Design the drive end of a belt slide; 1,000 a year. Datum: the face meeting the slide's body (x outward), the centreline (y), the machine bed (z).

- Body: ledges at z 7.5 between walls 61.3 mm apart that end at z 16. M4 from below at x −10 and −21, y ±27. Side covers: inner faces at y ±31.2, but the back of a slot at y ±28.1 from z 29.5 to 37.5; M3 at x −7, z 20.5.
- NEMA 23 motor, upright at x 49, face at z 47, adjustable 0.25 mm toward the gear. Its pinion, 19 mm across, reaches down to z 26.
- Gear, 36 mm across, at x 23.5, up to z 41, on a pulley. Belt runs at y ±12.7, z 22.5 to 34.5.
- Pulley's carrier, a bridge 16 mm long (x 15.5 to 31.5), 60 mm wide and 8.5 mm thick, which also takes two of the lid's screws from below: bolts up against z 19.5, M4 at x 21, 3 mm pins at x 28.5, all y ±25.5.
- Two buffers, M3, at x −13, y ±22.5, z 26.5.
- Sealing band: M3 at x 3, y ±10, z 43.
- Lead clip: M4 on the rear face at y 25, z 28.
- Closable below. Belt pull 460 N.

Gear centres decide this part. The motor's pilot bore and the carrier's pin holes are milled in one set-up, from a solid 6061-T6 block. The pilot bore is 38.15 mm wide and 0.25 mm longer toward the gear, so the motor can be slid to set the mesh and then screwed tight.

All chambers open downward with 5.3 mm corners, so one cutter reaches them. The pinion's room leaves a 2 mm roof, and four full columns stay under the motor's screws for 7.5 mm of M4 thread.

Two arms reach into the body, 61.2 mm over their outsides between its walls, and rest on its ledges. They carry the foot screws, side-cover screws and buffers. The belt's 460 N presses the front face against the body's end, so it does not shear the foot screws.

Behind x 26 the underside steps up to z 10. The lid lies level with it, and its screw heads stay 8 mm off the bed. Tumbling breaks the edges before anodising.

The model, in CadQuery:

```python
"""Motor housing."""

import cadquery as cq

STROKE = 250
IDLER_MARGIN = 101  # idler end to the carriage's middle at the end of its stroke
MOTOR_MARGIN = 159
LENGTH = IDLER_MARGIN + STROKE + MOTOR_MARGIN
HOME_X = IDLER_MARGIN + STROKE
OVERTRAVEL = 11  # from each end of the stroke to the buffers
WIDTH = 65
HEIGHT = 43
END_PLATE_T = 7
HOUSING_L = 78
HOUSING_X = LENGTH - HOUSING_L
MOTOR_X = 481
LEAD_IN, EDGE_BREAK = 0.5, 0.3
PITCH = {2.5: 0.45, 3: 0.5, 4: 0.7, 5: 0.8}
TAP_DRILL = {2.5: 2.05, 3: 2.5, 4: 3.3, 5: 4.2}
RUN_OUT = 2.5  # pitches of core hole under a blind thread
PIN_D, PIN_L = 3, 8  # ISO 2338
PIN_TIGHT = PIN_D - 0.02
LEDGE_Z = 7.5
WALL_Y = 30.65  # the walls' inside, milled with the rail's seat; it centres both ends
LIP_Z = 16
MOUNT_ROWS = 54
FEET, FOOT_THREAD = (10, 21), 8  # screws into the arms, from the base's ends
COVER_Y = 32.4
COVER_T = 1.2
COVER_THREAD = 6
COVER_SCREW_END, COVER_SCREW_Z = 7, 20.5
CLAMP_X = (12.5, 435)
CLAMP_PITCH = 20
BELT_Z = 28.5
WHEEL_FACE = 13
MODULE = 1
PINION_TEETH = 17
GEAR_TEETH = 34
PULLEY_X = MOTOR_X - MODULE * (PINION_TEETH + GEAR_TEETH) / 2
HUB_L = 16  # over both bearings of a wheel
HUB_Z = BELT_Z - HUB_L / 2
SLEEVE_L = (HUB_L + WHEEL_FACE) / 2
FLARE_H = 0.5
TEETH_Z = SLEEVE_L + FLARE_H
GEAR_FACE = 5.5
GEAR_D = MODULE * (GEAR_TEETH + 2)
AXLE_COLLAR = 1
AXLE_Z = HUB_Z - AXLE_COLLAR
BRIDGE_L = 16
BRIDGE_THREAD = 9
BRIDGE_SCREW_X, BRIDGE_PIN_X, BRIDGE_ROWS = -2.5, 5, 51
SADDLE_L = 84
ARM_Y, ARM_R, ARM_FILLET = (22.5, WALL_Y - 0.05), 0.8, 6.3
BUFFER_D = 10
BUFFER_L = 15
BUFFER_THREAD = 7
BUFFER_Y, BUFFER_Z = 22.5, 26.5
ARM_IN, ARM_Z = BUFFER_Y - BUFFER_D / 2, BUFFER_Z + BUFFER_D / 2
ARM_PAD_Z, ARM_TOP_Y = (17.8, 24), 26.5  # the cover lies on the pad; above it the arm leans away from the slot
ARM_REACH = OVERTRAVEL + SADDLE_L / 2 + BUFFER_L  # from the end of the stroke to a buffer's seat
IDLER_ARM_L = IDLER_MARGIN - ARM_REACH - END_PLATE_T
MOTOR_ARM_L = HOUSING_X - HOME_X - ARM_REACH
TOE_L, TOE_Z = IDLER_ARM_L, 19.5  # the housing's arms run on under the buffers
ROOM_TOP, ROOM_R = 38.5, 4.2
MOTOR_Z, MOTOR_SEAT_X, MOTOR_SEAT_R, DECK_BEVEL = 47, 18.5, 3, 0.8
STEP_X, STEP_Z, HOUSING_R = 26, 10, 5
AXIS_X, GEAR_X = MOTOR_X - HOUSING_X, PULLEY_X - HOUSING_X
HOUSING_WALL, HOUSING_FRONT, CHAMBER_R, CHAMBER_Z = 2, 3, 5.3, 45
COLUMN_Y, COLUMN_X = 19.5, 67.5  # columns under the motor's screws
WINDOW_W, WINDOW_Z = 33, 12  # belt way
GEAR_BAY_D, GEAR_BAY_Z = GEAR_D + 1.5, HUB_Z + TEETH_Z + GEAR_FACE + 0.6
LID_T = 1
LID_THREAD = 6
LID_ROWS, LID_REAR_X = (24, 49), 72  # two screws into the bridge, two into the rear columns
MOTOR_BOLTS = 47.14
MOTOR_THREAD = 7.5
PILOT_BORE = 38.15
MESH_SLIDE = 0.25  # the pilot's bore is so much longer toward the gear; the motor slides in it to set the mesh
CLIP_SCREW = 10.5
CLIP_THREAD = 6.8
MOTOR_CLIP_AT = (14.5, 28)


def box_outline(u0, u1, v0, v1, radius=0):
    return [(u0, v0, radius), (u1, v0, radius), (u1, v1, radius), (u0, v1, radius)]


def mirrored(corners):
    return [(-u, v, radius) for u, v, radius in reversed(corners)]


def pair(corners):
    return [corners, mirrored(corners)]


def grid(along, across):
    return [(x * along / 2, y * across / 2) for x, y in ((-1, -1), (1, -1), (1, 1), (-1, 1))]


def rows(stations, across):
    return [(x, y) for x in stations for y in (-across / 2, across / 2)]


def outline(corners, plane="XY"):
    shape = cq.Sketch().polygon([corner[:2] for corner in corners + corners[:1]])
    for u, v, radius in corners:
        if radius:
            shape = shape.vertices(cq.selectors.NearestToPointSelector((u, v, 0))).fillet(radius).reset()
    return cq.Workplane(plane).placeSketch(shape)


def tapped(body, holes):
    """Cut blind tapped holes given as (mouth, outward normal, size, depth), each with its core hole."""
    for point, normal, size, depth in holes:
        mouth = cq.Workplane(cq.Plane(origin=point, normal=normal))
        body = body.copyWorkplane(mouth).cboreHole(TAP_DRILL[size], size, depth, depth + RUN_OUT * PITCH[size])
    return body


ARM_FLANK = [
    (ARM_Y[1], LEDGE_Z, ARM_R), (ARM_Y[1], LIP_Z + EDGE_BREAK, ARM_FILLET), (COVER_Y - COVER_T, ARM_PAD_Z[0], ARM_R), (COVER_Y - COVER_T, ARM_PAD_Z[1], ARM_R),
    (ARM_TOP_Y, ARM_Z, ARM_R), (ARM_IN, ARM_Z, BUFFER_D / 2)]
ARM_OUTLINES = pair([(ARM_Y[0], LEDGE_Z, ARM_R), *ARM_FLANK, (ARM_IN, ARM_Z - BUFFER_D, BUFFER_D / 2)])
TOE_OUTLINES = pair(box_outline(*ARM_Y, LEDGE_Z, TOE_Z, ARM_R))
WINDOW = box_outline(-WINDOW_W / 2, WINDOW_W / 2, WINDOW_Z, ROOM_TOP, ROOM_R)
HOUSING_PLAN = [(0, -WIDTH / 2, 0), (HOUSING_L, -WIDTH / 2, HOUSING_R), (HOUSING_L, WIDTH / 2, HOUSING_R), (0, WIDTH / 2, 0)]
INSIDE_X, INSIDE_Y = HOUSING_L - HOUSING_WALL, WIDTH / 2 - HOUSING_WALL
CHAMBERS = {  # outline and ceiling, all open below
    name: (box_outline(x0, x1, -y, y, CHAMBER_R), z) for name, (x0, x1, y, z) in {
        "lid's recess": (HOUSING_FRONT, INSIDE_X, INSIDE_Y, STEP_Z + LID_T),
        "bridge's seat": (HOUSING_FRONT, COLUMN_X, INSIDE_Y, AXLE_Z),
        "front bay": (HOUSING_FRONT, GEAR_X - BRIDGE_L / 2, INSIDE_Y, ROOM_TOP),
        "pulley's room": (HOUSING_FRONT, AXIS_X, COLUMN_Y, ROOM_TOP),
        "pinion's room": (GEAR_X + BRIDGE_L / 2, COLUMN_X, INSIDE_Y, CHAMBER_Z),
        "rear bay": (AXIS_X, INSIDE_X, COLUMN_Y, CHAMBER_Z)}.items()}
LID_SCREWS = rows([GEAR_X], LID_ROWS[0]) + rows([LID_REAR_X], LID_ROWS[1])
BRIDGE_SCREWS, BRIDGE_PINS = rows([BRIDGE_SCREW_X], BRIDGE_ROWS), rows([BRIDGE_PIN_X], BRIDGE_ROWS)


def arm_holes(face, way):
    """Threads across the arms, which run from x = face in the direction way."""
    from_below = [((face + way * x, y, LEDGE_Z), (0, 0, -1), 4, FOOT_THREAD) for x, y in rows(FEET, MOUNT_ROWS)]
    for_covers = [((face + way * COVER_SCREW_END, side * (COVER_Y - COVER_T), COVER_SCREW_Z), (0, side, 0), 3, COVER_THREAD) for side in (-1, 1)]
    return from_below + for_covers


def buffer_holes(seat, way):
    return [((seat, side * BUFFER_Y, BUFFER_Z), (way, 0, 0), 3, BUFFER_THREAD) for side in (-1, 1)]


PILOT_CENTRES = [(AXIS_X, 0), (AXIS_X - MESH_SLIDE, 0)]
CLIP_HOLE = ((HOUSING_L, MOTOR_CLIP_AT[0] + CLIP_SCREW, MOTOR_CLIP_AT[1]), (1, 0, 0), 4, CLIP_THREAD)

side_view = [
    (0, 0), (STEP_X, 0), (STEP_X, STEP_Z), (HOUSING_L, STEP_Z), (HOUSING_L, MOTOR_Z),
    (MOTOR_SEAT_X, MOTOR_Z), (MOTOR_SEAT_X, HEIGHT), (0, HEIGHT)]
deck_bevels = (
    cq.Workplane("YZ")
    .pushPoints([(-WIDTH / 2, HEIGHT), (WIDTH / 2, HEIGHT)])
    .polygon(4, 2 * DECK_BEVEL)
    .extrude(MOTOR_SEAT_X, both=True)
)
seat_bevel = (
    cq.Workplane("XZ")
    .center(MOTOR_SEAT_X, MOTOR_Z)
    .polygon(4, 2 * DECK_BEVEL)
    .extrude(WIDTH / 2, both=True)
)
housing = (
    cq.Workplane("XZ")
    .polyline(side_view)
    .close()
    .extrude(WIDTH / 2, both=True)
    .edges("|X and >Z")
    .fillet(MOTOR_SEAT_R)
    .cut(deck_bevels)
    .cut(seat_bevel)
    .intersect(outline(HOUSING_PLAN).extrude(MOTOR_Z))
)
for arm, toe in zip(ARM_OUTLINES, TOE_OUTLINES):
    housing = housing.union(outline(arm, "YZ").extrude(-MOTOR_ARM_L))
    housing = housing.union(outline(toe, "YZ").extrude(-TOE_L))
for chamber, ceiling in CHAMBERS.values():
    housing = housing.cut(outline(chamber).extrude(ceiling))
housing = housing.cut(outline(WINDOW, "YZ").extrude(HOUSING_FRONT))
housing = housing.cut(cq.Workplane("XY").center(GEAR_X, 0).circle(GEAR_BAY_D / 2).extrude(GEAR_BAY_Z))
housing = (
    housing.copyWorkplane(cq.Workplane("XY", origin=(0, 0, MOTOR_Z)))
    .pushPoints(PILOT_CENTRES)
    .cskHole(PILOT_BORE, PILOT_BORE + 2 * LEAD_IN, 90, MOTOR_Z - ROOM_TOP)
)
housing = (
    housing.copyWorkplane(cq.Workplane("XY", origin=(0, 0, HEIGHT)))
    .pushPoints(rows([CLAMP_X[1] - HOUSING_X], CLAMP_PITCH))
    .hole(3, HEIGHT - ROOM_TOP)
)
housing = housing.cut(
    cq.Workplane("XY", origin=(GEAR_X, 0, AXLE_Z))
    .pushPoints(BRIDGE_PINS)
    .circle(PIN_TIGHT / 2)
    .extrude(PIN_L / 2)
)
motor_holes = [((AXIS_X + x, y, MOTOR_Z), (0, 0, 1), 4, MOTOR_THREAD) for x, y in grid(MOTOR_BOLTS, MOTOR_BOLTS)]
bridge_holes = [((GEAR_X + x, y, AXLE_Z), (0, 0, -1), 4, BRIDGE_THREAD) for x, y in BRIDGE_SCREWS]
lid_holes = [((x, y, STEP_Z + LID_T), (0, 0, -1), 3, LID_THREAD) for x, y in LID_SCREWS[2:]]
housing = tapped(housing, motor_holes + bridge_holes + lid_holes + [CLIP_HOLE] + arm_holes(0, -1) + buffer_holes(-MOTOR_ARM_L, -1))

result = housing
```
